A delivery robot's battery stands on a floor plate that hangs below the main deck. One wall on each side of the battery joins the two plates.

Measured from the robot's middle plane and from mid-length:
- The floor plate's top and the deck's underside are 148 mm apart.
- Both plates have M5 clearance holes 78 mm out, at -58, 0 and 58 mm along. Screws enter from below and from above, and nobody can hold a nut inside.
- The battery's side lies 61.2 mm out. Suspension parts begin at 90 mm, and swinging castors leave 72 mm each way along.
- Battery and floor plate weigh under 10 kg. When the robot drives against an obstacle, each wall takes 130 N lengthwise at its lower edge.
- Dry indoor use; 4,000 a year.

The wall must be flat toward the battery and offer a screwed face at top and bottom. A channel of 2 mm S235 does both in one piece. It is laser-cut, bent twice and powder coated, with no tool to pay for.

The web stands 63 mm out, 1.8 mm clear of the battery. The 26 mm flanges turn outward, away from it, and end at 89 mm. At 140 mm long the wall stays clear of the castors.

Each flange has three 6.4 mm holes for press-in M5 nuts, because the screws come from outside and the nuts can't be held.

The lengthwise push tries to tip the wall: 130 x 148/116 = 166 N on an end screw, 14 mm from the web's middle. Over a strip of about 26 mm that gives 2,320/17.3 = 134 MPa, below the steel's 235 MPa.

The part in FreeCAD (millimetres):

```python
"""Frame wall."""

import FreeCAD as App
import Part
from FreeCAD import Vector

SIDES = (-1, 1)  # left and right, or front and rear
PLATE_T = 4
SHEET_T = 2
SHEET_BEND = 2
BASE_Z, DECK_Z = 30, 182  # undersides of the robot's plates, from the ground: BASE is the floor plate under the battery
BASE_TOP = BASE_Z + PLATE_T
FRAME_X, FRAME_FLANGE, FRAME_L, FRAME_SCREW_X, FRAME_PITCH = 63, 26, 140, 78, 58
CLINCH_HOLE = {3: 4.2, 4: 5.4, 5: 6.4}
FRAME_SCREWS = [(s * FRAME_SCREW_X, k * FRAME_PITCH) for s in SIDES for k in (-1, 0, 1)]


def rounded_block(x, bottom, top, r):
    """A block from x to the flange tips, with its two long edges at x rounded."""
    block = Part.makeBox(tip - x, FRAME_L, top - bottom, Vector(x, -FRAME_L / 2, bottom))
    edges = [e for e in block.Edges
             if abs(e.CenterOfMass.x - x) < 0.001 and abs(e.CenterOfMass.y) < 0.001]
    return block.makeFillet(r, edges)


tip = FRAME_X + FRAME_FLANGE
outside = rounded_block(FRAME_X, BASE_TOP, DECK_Z, SHEET_BEND + SHEET_T)
inside = rounded_block(FRAME_X + SHEET_T, BASE_TOP + SHEET_T, DECK_Z - SHEET_T, SHEET_BEND)
wall = outside.cut(inside)

holes = [Part.makeCylinder(CLINCH_HOLE[5] / 2, DECK_Z, Vector(x, y, 0)) for x, y in FRAME_SCREWS]
wall = wall.cut(holes).removeSplitter()

result = wall
Part.show(result)
```
